- Job: a removable door over the service opening in a round pedestal under a public washfountain. Plumbers take it off; users must not.
- The pedestal's outside radius is 257 mm. Heights are from its underside, angles from straight ahead.
- The opening runs from 87.5 to 302.5 mm high and 51.4 degrees to each side.
- Ten 1/4-20 clip nuts sit round it, each 0.7 mm proud of the pedestal:
  - at 74.5 and 315.5 mm high, at -43, 0 and 43 degrees;
  - at 112.5 and 277.5 mm high, at -54.3 and 54.3 degrees.
- No working load, but shoes, mops and cleaning agents reach it.
- 600 a year.

A door in this place needs to follow the pedestal and leave little to pry at. I make it from 1.5 mm 304, laser cut and then rolled from edge to edge, so it has one radius and no flanges. It is polished and passivated.

The inside radius is 257.7 mm, because the panel rests on clip nuts that stand 0.7 mm proud. It spans 57 degrees to each side and 62 to 328 mm in height. This covers the opening by about 25 mm all round, enough to hide the nuts and leave 12 mm from each hole's centre to the edge.

The ten holes are 7.5 mm for 6.35 mm security screws. That gives 0.57 mm of play all round for errors of rolling and welding. The corners have a 3 mm radius, so they don't cut hands or cloths.

The part in FreeCAD (millimetres):

```python
"""Access panel."""

from math import cos, radians, sin
import FreeCAD as App
import Part
from FreeCAD import Vector

T = 1.5
PEDESTAL_R = 257
PANEL_Z, PANEL_H, PANEL_ANGLE, PANEL_CORNER = 62, 266, 57, 3
ROW_EDGE, ROW_ANGLE, SIDE_ANGLE, SIDE_PITCH = 12.5, 43, 54.3, 165  # screws of the panel
SCREW_HOLE = 7.5
CLIP_T = 0.7


def polar(radius, angle, z=0):
    return Vector(radius * sin(radians(angle)), -radius * cos(radians(angle)), z)


def around(angle, z):
    """Plane on an upright wall, with its y up."""
    x_dir = Vector(cos(radians(angle)), sin(radians(angle)), 0)
    rotation = App.Rotation(x_dir, Vector(0, 0, 1), polar(1, angle), "ZXY")
    return App.Placement(polar(PEDESTAL_R, angle, z), rotation)


PANEL_MID = PANEL_Z + PANEL_H / 2
PANEL_NUTS = [around(a, PANEL_MID + s * (PANEL_H / 2 - ROW_EDGE)) for s in (-1, 1) for a in (-ROW_ANGLE, 0, ROW_ANGLE)]
PANEL_NUTS += [around(s * SIDE_ANGLE, PANEL_MID + dz / 2) for s in (-1, 1) for dz in (-SIDE_PITCH, SIDE_PITCH)]

inner = PEDESTAL_R + CLIP_T
outer = inner + T

outer_start, outer_mid, outer_end = [polar(outer, a, PANEL_Z) for a in (-PANEL_ANGLE, 0, PANEL_ANGLE)]
inner_start, inner_mid, inner_end = [polar(inner, a, PANEL_Z) for a in (-PANEL_ANGLE, 0, PANEL_ANGLE)]
profile = Part.Wire([
    Part.Arc(outer_start, outer_mid, outer_end).toShape(),
    Part.LineSegment(outer_end, inner_end).toShape(),
    Part.Arc(inner_end, inner_mid, inner_start).toShape(),
    Part.LineSegment(inner_start, outer_start).toShape(),
])
panel = Part.Face(profile).extrude(Vector(0, 0, PANEL_H))
corners = [
    e for e in panel.Edges
    if isinstance(e.Curve, Part.Line) and abs(e.Vertexes[0].Z - e.Vertexes[-1].Z) < 1e-6
]
panel = panel.makeFillet(PANEL_CORNER, corners)

for nut in PANEL_NUTS:
    hole = Part.makeCylinder(SCREW_HOLE / 2, 4 * T, Vector(0, 0, -2 * T))
    panel = panel.cut(hole.transformed(nut.toMatrix()))

result = panel
Part.show(result)
```
